- Drives the hollow forearm reducer of a robot from a motor that lies beside it.
- Mating wheel: 64 teeth, module 1.5, 20° pressure angle, hardened, 14 mm wide. The centres are 78 mm apart.
- Motor shaft: 19 mm thick and 35 mm long, with a 6 mm key from 12 to 33 mm. All distances are from the motor's mounting face.
- The wheel's teeth lie from 27 to 41 mm, so partly beyond the shaft's end. The wall that carries the motor ends at 12 mm. The pinion goes in and out on its motor, through a 70 mm hole in that wall.
- 3000 rpm in both directions with frequent reversals; 7 N m peak.
- Runs in a closed chamber of grease.
- It must not creep along the shaft, and must come off with ordinary tools.
- 200 a year.

The centre distance sets the tooth count: 2 × 78 / 1.5 − 64 = 40 teeth, on a 60 mm pitch circle. The teeth are 15 mm long, so they overlap the wheel by 0.5 mm at each end and small axial errors don't matter.

Tooth force is only 7 N m / 30 mm = 233 N. Wear under constant reversal matters more than strength, so I use 42CrMo4, hobbed, with induction-hardened teeth and a ground bore. Each tooth is thinned by 0.08 mm for backlash.

The teeth stand partly off the shaft's end, so the grip has to come from the motor's side. A hub 38 mm across and 10 mm long reaches back to 16.5 mm, clear of the wall, and gives 18.5 mm on the shaft. It is smaller than the tooth roots, so the hob runs out over it freely.

An M5 set screw in the hub, a quarter turn from the keyway, stops creep. It is reached with the motor out: the pinion is 63 mm across its tips, so it passes the 70 mm hole.

CAD program (FreeCAD, mm):

```python
"""J4 pinion. z = 0 is the hub's end, 16.5 mm from the motor's mounting face; z points away from the motor."""

import math
import FreeCAD as App
import Part
from FreeCAD import Vector

LEAD = 0.5  # lead-in chamfer
WRIST_SERVO_SHAFT = 19  # 750 W, J4 to J6
WRIST_SERVO_KEY = 6
SPUR_MODULE = 1.5
PINION_TEETH = 40
SPUR_FACE = 14
BACKLASH = 0.08
PINION_HUB_D = 38
PINION_HUB = 10


def polar(r, angle):
    return Vector(r * math.cos(math.radians(angle)), r * math.sin(math.radians(angle)), 0)


def keyway(bore, width, start, end):
    """DIN 6885 hub keyway toward +x."""
    return Part.makeBox(bore / 2 + keyway_depth(width), width, end - start, Vector(0, -width / 2, start))


def keyway_depth(width):
    return {5: 2.3, 6: 2.8, 8: 3.3, 10: 3.3}[width]


def spur_teeth(teeth):
    """Involute teeth, 20 degrees, the first on +x."""
    pitch_r, pressure = SPUR_MODULE * teeth / 2, math.radians(20)
    base, root, tip = pitch_r * math.cos(pressure), pitch_r - 1.25 * SPUR_MODULE, pitch_r + SPUR_MODULE

    def involute(a):
        return math.tan(a) - a

    def half(r):
        return math.degrees((math.pi * SPUR_MODULE / 2 - BACKLASH) / (2 * pitch_r)
                            + involute(pressure) - involute(math.acos(min(base / r, 1))))

    low = root + 0.3 * SPUR_MODULE
    flank = [(root, half(low) + math.degrees(0.2 * SPUR_MODULE / root))]
    flank += [(r, half(r)) for r in (low + (tip - low) * k / 3 for k in range(4))]
    edges = []
    for k in range(teeth):
        turn = 360 * k / teeth
        up = [polar(r, turn - a) for r, a in flank]
        down = [polar(r, turn + a) for r, a in flank[::-1]]
        up_curve, down_curve = Part.BSplineCurve(), Part.BSplineCurve()
        up_curve.interpolate(up[1:])
        down_curve.interpolate(down[:-1])
        following = polar(root, turn + 360 / teeth - flank[0][1])
        edges += [
            Part.LineSegment(up[0], up[1]).toShape(),
            up_curve.toShape(),
            Part.LineSegment(up[-1], down[0]).toShape(),
            down_curve.toShape(),
            Part.LineSegment(down[-2], down[-1]).toShape(),
            Part.LineSegment(down[-1], following).toShape(),
        ]
    return Part.Face(Part.Wire(edges))


PINION_LENGTH = PINION_HUB + SPUR_FACE + 1

hub = Part.makeCylinder(PINION_HUB_D / 2, PINION_HUB)
hub = hub.makeChamfer(LEAD, [e for e in hub.Edges if abs(e.CenterOfMass.z) < 0.01])

gear = spur_teeth(PINION_TEETH)
gear.translate(Vector(0, 0, PINION_HUB))
pinion = hub.fuse(gear.extrude(Vector(0, 0, PINION_LENGTH - PINION_HUB))).removeSplitter()

bore = WRIST_SERVO_SHAFT / 2
pinion = pinion.cut(Part.makeCylinder(bore, PINION_LENGTH))
pinion = pinion.cut(Part.makeCone(bore + LEAD, bore, LEAD))
pinion = pinion.cut(Part.makeCone(bore, bore + LEAD, LEAD, Vector(0, 0, PINION_LENGTH - LEAD)))
pinion = pinion.cut(keyway(WRIST_SERVO_SHAFT, WRIST_SERVO_KEY, 0, PINION_LENGTH))

# M5 set screw thread, from the bore out through the hub
pinion = pinion.cut(Part.makeCylinder(5 / 2, PINION_HUB_D, Vector(0, 0, PINION_HUB / 2), Vector(0, 1, 0)))

result = pinion
Part.show(result)
```
